- One half of a 60 mm mecanum wheel. Two identical rims stand back to back; the second is turned over about the first roller's radial line.
- Datum: wheel axis z, with z = 0 where the halves meet.
- Nine free rollers, 40 degrees apart, on steel pins 2 by 32. The pins' middles lie at z = 0 and radius 24.1. They lean 45 degrees, anticlockwise toward +z.
- Rollers: 25.4 long, 11.8 thick in the middle, 8.9 at the ends. Only they may touch the floor.
- A hexagonal drive bar, 11.11 across flats, passes through the middle.
- A round centre piece of radius 15.1 sits in one rim from z = 2. Three 2.2 mm tapping screws at radius 10 pass through both rims into it.
- Up to 7.6 N on one roller; 0.35 N m at the hub.
- Keep within 20 of z = 0. Pupils assemble it by hand.
- 1,200 a year.

The same piece must serve as both halves, so each feature has to meet its partner when turned over. Three pegs of 3 mm stand at +40 degrees from the screws, and three holes of 3.2 at −40. Turned over, pegs find holes, and one ABS mould makes both halves.

A dished disc carries nine rounded lugs, each holding one end of a pin. Every pin seat opens toward the joint face, so the mould needs no slides and eight rollers drop in from one side, one after the other, clockwise as seen from the joint face. The first roller's free end then lies over the ninth's seat, so the ninth comes in from outside the rim and its pin slides 3.1 endwise into the seat. The seat's throat is 1.9 for a 2.0 pin: it clicks in and stays while the second rim goes on.

The lugs reach radius 29, which is 1 inside the rollers' circle. Their faces lie 12.9 from the pin's middle and leave each roller 0.2 at either end. A groove from the hidden side cores out the rim and the inner side of the lugs. The groove alone would leave the lug solid just past each pin's end, about 4.5 thick against the web's 2, and about 4.2 thick over the pin's seat; both would sink. So each lug has two round pockets, drafted by 1 degree. One comes from the joint side up to z = 11.6, 1.4 across at its floor, at radius 24.5 and 31.5 degrees past its roller's middle. The other comes from the outer face down to z = 12.8, 1.9 across at its floor, at radius 24 and 23 degrees past. They leave walls of about 1.4 or more, thinner only round the first one's mouth, and no lump over about 3.4, which may still sink a little. The 2 mm web has a hexagonal hole with 0.2 of play, and clearance holes for the screws.

The part in CadQuery (millimetres):

```python
"""Rim A."""

from math import acos, cos, degrees, radians, sin
import cadquery as cq

PLAY = 0.2  # of a printed or moulded fit
LEAD_IN = 0.3
AXLE_Z = 30
WHEEL_W = 30
ROLLERS, ROLLER_ANGLE = 9, 45
ROLLER_D = 11.8
ROLLER_END_D = 8.9
ROLLER_R = AXLE_Z - ROLLER_D / 2
CORE_L = 25.4
PIN_D, PIN_L, PIN_THROAT = 2, 32, 1.9  # a pin clicks through the throat of its seat and stays there
RIM_R, RIM_PARTING, RIM_FACE_R = 24.5, 10.6, 19
DRUM_R, DRUM_BORE_R, DRUM_DRAFT, WEB = 17.3, 15.2, 0.3, 2
LUG_SIZE, LUG_CLEAR = 4.3, 1  # the lugs stay this far inside the rollers' circle; play and the tyre's give take half of it
LUG_HEAD = (AXLE_Z - LUG_CLEAR - LUG_SIZE, 23, LUG_SIZE)  # radius, angle past its roller's middle, size
LUG_TAIL = (21.3, 50, 2.4)
LUG_FACE = CORE_L / 2 + PLAY
LUG_RELIEF_R, LUG_BLEND = 19, 3
RIM_GROOVE = (22.2, 12.4)  # outer radius and top
LUG_POCKETS = ((24.5, 31.5, 1.4, 11.6), (24, 23, 1.9, 12.8))  # from the joint side and the outer face: radius, angle past its roller's middle, floor's width and z
RIM_SCREW_R, RIM_SCREWS = 10, 3
GATE_ROOM = 0.6  # a cut gate stands up to 0.5 proud
RIM_PEG_R, RIM_PEG_D, RIM_PEG_ANGLE = 12.5, 3, 40  # three pegs of each rim enter the other
RIM_PEG_H = WEB - GATE_ROOM  # the gate on a peg's tip stays sunk in the other rim's web
CENTRE_TOP = 12.5
COUPLER_AF = 11.113  # 7/16 inch hexagon bar


def polar(radius, angle):
    return radius * cos(radians(angle)), radius * sin(radians(angle))


def per_roller(shape, radius=0, angle=0):
    """One copy of the shape for each roller."""
    return cq.Workplane("XY").polarArray(radius, angle, 360, ROLLERS).eachpoint(lambda loc: shape.moved(loc))


def hexagon_pocket(across_flats, floor, mouth):
    """The room of a pocket that opens upward, with a lead-in at its mouth."""
    across_corners = across_flats / cos(radians(30))
    mouth_corners = (across_flats + 2 * LEAD_IN) / cos(radians(30))
    lead_in = (
        cq.Workplane("XY", origin=(0, 0, mouth - LEAD_IN))
        .polygon(6, across_corners)
        .workplane(offset=LEAD_IN)
        .polygon(6, mouth_corners)
        .loft(ruled=True)
    )
    return (
        cq.Workplane("XY", origin=(0, 0, floor))
        .polygon(6, across_corners)
        .extrude(mouth - floor)
        .union(lead_in)
    )


def roller_plane():
    """The first roller's middle, with z along its pin."""
    return cq.Workplane(cq.Plane((ROLLER_R, 0, 0), (1, 0, 0), (0, *polar(1, 90 - ROLLER_ANGLE))))


def rim_blank():
    """Dished disc with nine teardrop lugs, widest at the parting."""
    top = WHEEL_W / 2
    head, tail = (cq.Vector(*polar(r, angle), RIM_PARTING) for r, angle, _ in (LUG_HEAD, LUG_TAIL))
    big, small = LUG_HEAD[2], LUG_TAIL[2]
    along = tail - head
    span = along.Length
    lean = degrees(acos((big - small) / span))
    small_mid, small_start = polar(small, lean / 2), polar(small, lean)
    lug = (
        cq.Workplane(cq.Plane(head, along, along.cross(cq.Vector(0, 0, 1))))
        .moveTo(-big, 0)
        .threePointArc(polar(big, 90 + lean / 2), polar(big, lean))
        .lineTo(span + small_start[0], small_start[1])
        .threePointArc((span + small_mid[0], small_mid[1]), (span + small, 0))
        .close()
        .revolve(360, (0, 0, 0), (1, 0, 0))
    )

    lip = (DRUM_BORE_R + DRUM_DRAFT, CENTRE_TOP)
    width, height = RIM_FACE_R - lip[0], top - lip[1]
    lip_radius = (width**2 + height**2) / (2 * height)  # level where it reaches the face
    disc = (
        cq.Workplane("XZ")
        .moveTo(RIM_R, RIM_PARTING)
        .lineTo(DRUM_R + DRUM_DRAFT, RIM_PARTING)
        .lineTo(DRUM_R, 0)
        .lineTo(0, 0)
        .lineTo(0, WEB)
        .lineTo(DRUM_BORE_R, WEB)
        .lineTo(*lip)
        .radiusArc((RIM_FACE_R, top), lip_radius)
        .tangentArcPoint((RIM_R, RIM_PARTING), relative=False)
        .close()
        .revolve(360, (0, 0, 0), (0, 1, 0))
    )
    pegs = (
        cq.Workplane("XY")
        .polarArray(RIM_PEG_R, RIM_PEG_ANGLE, 360, RIM_SCREWS)
        .circle(RIM_PEG_D / 2)
        .extrude(-RIM_PEG_H)
    )
    return (
        disc.union(per_roller(lug.val()))
        .edges()
        .filter(lambda e: e.geomType() == "BSPLINE" and e.positionAt(0.5).z > RIM_PARTING + 0.05)
        .fillet(LUG_BLEND)
        .union(pegs)
        .faces("<Z")
        .edges()
        .chamfer(LEAD_IN)
    )


def rim_groove():
    """Cores out the rim and its lugs from the hidden side."""
    outer, top = RIM_GROOVE
    return (
        cq.Workplane("XZ")
        .polyline([
            (DRUM_R + DRUM_DRAFT, WEB),
            (outer + DRUM_DRAFT, WEB),
            (outer, top),
            (DRUM_R + 2 * DRUM_DRAFT, top),
        ])
        .close()
        .revolve(360, (0, 0, 0), (0, 1, 0))
        .faces(">Z")
        .edges()
        .fillet(1.2)
    )


def roller_room():
    """What the rim leaves free for the end of one roller and its pin, open toward the wheel's middle."""
    slant = lambda along, across: cq.Vector(*polar(along, 90 - ROLLER_ANGLE)) + cq.Vector(*polar(across, 180 - ROLLER_ANGLE))
    apex, flank, foot = slant(LUG_FACE, ROLLER_END_D / 2 + 0.4), slant(0, ROLLER_D / 2 + 1.2), slant(LUG_FACE, -ROLLER_D / 2 - 1)
    seat, throat, end, start = PIN_D / 2, PIN_THROAT / 2, PIN_L / 2 + 0.1, LUG_FACE - 1
    heel = slant(end, -seat - 0.05)
    slot = (  # the pin's slot, drafted
        roller_plane()
        .workplane(offset=start - ROLLER_D)
        .polyline([
            (-throat, 0),
            (throat, 0),
            (throat + 2 * DRUM_DRAFT, ROLLER_D),
            (-throat - 2 * DRUM_DRAFT, ROLLER_D),
        ])
        .close()
        .extrude(end - start + ROLLER_D)
    )
    slot_side = (
        cq.Workplane("YZ")
        .workplane(offset=ROLLER_R - PIN_D)
        .polyline([heel, slant(end, 0), slant(start, 0), (slant(start, 0).x, foot.y), (heel.x + 0.15, foot.y)])
        .close()
        .extrude(2 * PIN_D)
    )
    pin = roller_plane().workplane(offset=start).circle(seat).extrude(end - start)
    relief = (
        cq.Workplane("YZ")
        .workplane(offset=LUG_RELIEF_R)
        .polyline([foot, apex, flank])
        .close()
        .extrude(AXLE_Z - LUG_RELIEF_R + 1)
    )
    return slot.intersect(slot_side).union(pin).union(relief)


def make_rim_a():
    """Two of these, back to back, make a wheel."""
    rim = rim_blank().cut(rim_groove()).cut(per_roller(roller_room().val()))
    for (radius, angle, width, floor), up in zip(LUG_POCKETS, (-1, 1)):  # drafted; they keep the lugs from sinking
        cone = cq.Solid.makeCone(width / 2, width / 2 + 0.1, 6, cq.Vector(0, 0, floor), cq.Vector(0, 0, up))
        rim = rim.cut(per_roller(cone, radius, angle))
    peg_holes = (
        cq.Workplane("XY")
        .polarArray(RIM_PEG_R, -RIM_PEG_ANGLE, 360, RIM_SCREWS)
        .circle((RIM_PEG_D + PLAY) / 2)
        .extrude(WEB)
    )
    screw_holes = cq.Workplane("XY").polarArray(RIM_SCREW_R, 0, 360, RIM_SCREWS).circle(1.25).extrude(WEB)
    return rim.cut(hexagon_pocket(COUPLER_AF + PLAY, 0, WEB)).cut(peg_holes).cut(screw_holes)


result = make_rim_a()
```
